Behind the open door of a laboratory instrument, users set chip carriers on a stage that then travels 300 mm backwards; a fixed surface must close the space around this loading place. Taking x from the centre, y from the front and z from the bench, it fits between side frames with inner faces at x ±200.5 and M4 threads at y 80 and 170, z 212. The waiting stage ends at z 198.5 below it, while the carriers, x ±140 and y 108 to 192, rise to z 212.5 and their sealing pads reach from y 99 to 201; a door stop ends at y 19 in front, and a wall at y 203 has side flanges reaching forward above z 221; spills are wiped up with 70% ethanol, and 100 instruments are built a year.

The carriers stand higher than this surface and leave towards the back. A closed frame around them would block their way, so the opening is a U, 294 mm wide, that starts at y 98 and runs out through the rear edge. It leaves 7 mm beside the carriers and 10 mm in front of them.

That leaves a front strip and two arms about 53 mm wide. In flat 1.5 mm sheet they would be limp, so rims stand up along the outer sides and the front. The side rims are 20 mm high. They also take the screws, and end 1 mm below the flanges of the wall behind. The front rim is 14 mm high.

I use 5052-H32 aluminium, laser-cut, bent and anodised black. It takes the 1.5 mm inside bend radius without cracking. The deck is 0.3 mm narrower than its room on each side, so it slides in between the frames; the screws then draw the rims outwards against them.

The model, in OpenSCAD:

```openscad
// Deck. x and y are the instrument's; z starts at the deck's underside, 200 above the bench.

$fn = 96;

HALF = 220;
SHEET = 1.5;
BEND_R = 1.5;
SIDES = [-1, 1];
FRAME_T = 8;
COVER_POST = 10;
FRAME_OUT = HALF - SHEET - COVER_POST;
FRAME_X = FRAME_OUT - FRAME_T;
PANEL_X = FRAME_X - 0.3;  // bent panels slide in with play, and their flanges spring out to the frames
DECK_Z = 200;
DECK_Y = [24, 201];
DECK_SCREWS = [[80, 212], [170, 212]];
LOAD_Y = 150;
STAGE_X = 147;
EPS = 0.01;

// Rectangle between two levels each way, with round corners
module patch(u, v, r) {
    hull()
        for (x = [u[0] + r, u[1] - r], y = [v[0] + r, v[1] - r])
            translate([x, y]) circle(r);
}

// Section of a sheet that is bent up at the origin
module folded(base, rim, radius = BEND_R) {
    intersection() {
        square([base, rim]);
        difference() {
            patch([0, 2 * base], [0, 2 * rim], radius + SHEET);
            patch([SHEET, 3 * base], [SHEET, 3 * rim], radius);
        }
    }
}

// Its rims stiffen it; the stage comes up to the opening
module deck() {
    difference() {
        union() {
            translate([0, DECK_Y[1], 0])
                rotate([90, 0, 0])
                    linear_extrude(DECK_Y[1] - DECK_Y[0] - 4)
                        for (s = SIDES)
                            scale([s, 1])
                                translate([-PANEL_X, 0]) folded(PANEL_X + 1, 20);
            translate([4 - FRAME_X, DECK_Y[0], 0])
                rotate([90, 0, 90])
                    linear_extrude(2 * (FRAME_X - 4))
                        folded(60 - DECK_Y[0], 14);
        }
        translate([0, 0, -EPS])
            linear_extrude(SHEET + 2 * EPS)
                patch([-STAGE_X, STAGE_X], [LOAD_Y - 52, 300], 8);
        for (s = SIDES, p = DECK_SCREWS)
            translate([s * (PANEL_X - SHEET / 2), p[0], p[1] - DECK_Z])
                rotate([0, 90, 0])
                    cylinder(d = 5, h = SHEET + 2 * EPS, center = true);
    }
}

deck();
```
